We need a hand knob that locks the tilt joint of an umbrella holder; 50,000 a year, used with wet fingers.

Work from the face that bears on the joint. It presses on a hub 13 mm across with a 6.4 mm hole. Round the hub, walls end level with it, and the knob's grip must turn clear of them. The knob drives an M6 × 30 hexagon-head screw (head 10 mm across flats, 4 high), which has to stand out 27 mm beyond the bearing face and must never slip in the knob. The umbrella tube's foot overhangs the knob 24 mm from the screw's axis, so keep within an 18 mm radius to leave room for fingers.

Locking takes about 1.0 N m and pulls the screw with 580 N. Allow for 1.5 N m.

With 18 mm of radius to use, I take three lobes that reach 14 mm, with flanks 10 mm from the axis. Without friction a finger can only push square to a flank, and its lever is at best 6.9 mm, from the flank's middle to where the rounding starts. The 1.0 N m that locks the joint then takes 1,000 / 6.9 / 3 = 48 N on each lobe, which wet fingers can give; 1.5 N m takes 72 N, about all that many hands can pinch, so the knob as drawn misses that allowance. Its flanks must move out to 12 mm from the axis, and the slots behind the lobes must grow with them. The lobes then reach the full 18 mm, the lever becomes 10.4 mm, and 1.5 N m takes 1,500 / 10.4 / 3 = 48 N.

The knob is PA6-GF30, moulded over the screw. The hexagon is buried in plastic, so it carries the torque by its shape. Its underside lies 3 mm behind the bearing face, which leaves the 27 mm of screw asked for; the pull spreads over 58 mm², or 10 MPa. Another 3.5 mm of plastic covers the head.

A collar 13 mm across and 2.5 mm high matches the hub and lifts the lobes clear of the walls round it.

The lobes are 8 mm thick, too heavy to mould solid. A slot in the back of each, 5.5 mm deep, leaves a 2.5 mm face and stays out of sight against the joint.

CAD program (CadQuery, mm):

```python
"""Tilt knob."""

import math

import cadquery as cq

DRAFT = 1
WALL = 2.5
EDGE_R, ROOT_R, BREAK_R = 1, 0.8, 0.5
M6 = 6
M6_FLATS = 10
M6_HEAD = 4
PIVOT_SCREW_L = 30  # its head lies in the tilt knob
KNOB_FLANK_R, LOBE_R, KNOB_T = 10, 6, 8
LOBES, COLLAR_D, COLLAR_L, HEAD_SEAT = 3, 13, 2.5, 3
KNOB_CORE_L, KNOB_CORE_W, KNOB_CORE_R = 7.5, 3.5, 9  # lobes cored from behind


def hexagon(height):
    """The chamfered hexagon of an M6 bolt or nut."""
    prism = (
        cq.Workplane("XY")
        .polygon(6, M6_FLATS / math.cos(math.pi / 6))
        .extrude(height)
    )
    return (
        cq.Workplane("XY")
        .circle(M6)
        .extrude(height)
        .faces(">Z")
        .edges()
        .chamfer(M6 / 5)
        .intersect(prism)
    )


def hex_bolt(length):
    shank = cq.Workplane("XY").circle(M6 / 2).extrude(-length)
    return hexagon(M6_HEAD).union(shank).faces("<Z").edges().chamfer(BREAK_R)


def make_pivot_screw():
    return hex_bolt(PIVOT_SCREW_L)


# local x points at the lobe on -Y
back = cq.Plane(origin=(0, 0, COLLAR_L), xDir=(0, -1, 0), normal=(0, 0, 1))

# a smaller triangle, grown by the lobe radius
lobes = (
    cq.Workplane(back)
    .polygon(LOBES, 2 * (KNOB_FLANK_R - LOBE_R) / math.cos(math.pi / LOBES))
    .offset2D(LOBE_R)
    .extrude(KNOB_T, taper=DRAFT)
    .faces(">Z")
    .edges()
    .fillet(EDGE_R)
)

collar = (
    cq.Workplane("YX", origin=(0, 0, COLLAR_L))
    .circle(COLLAR_D / 2)
    .extrude(COLLAR_L, taper=DRAFT)
)

cores = (
    cq.Workplane(back)
    .polarArray(KNOB_CORE_R, 0, 360, LOBES)
    .slot2D(KNOB_CORE_L, KNOB_CORE_W, 90)
    .extrude(KNOB_T - WALL, taper=DRAFT)
    .faces(">Z")
    .edges()
    .fillet(ROOT_R)
)

knob = (
    lobes.union(collar)
    # the circle where the collar meets the lobes
    .edges(cq.selectors.NearestToPointSelector((0, 0, COLLAR_L)))
    .fillet(BREAK_R)
    .cut(cores)
    # the screw's hexagon head carries the torque
    .cut(make_pivot_screw().translate((0, 0, HEAD_SEAT)))
)

result = knob
```
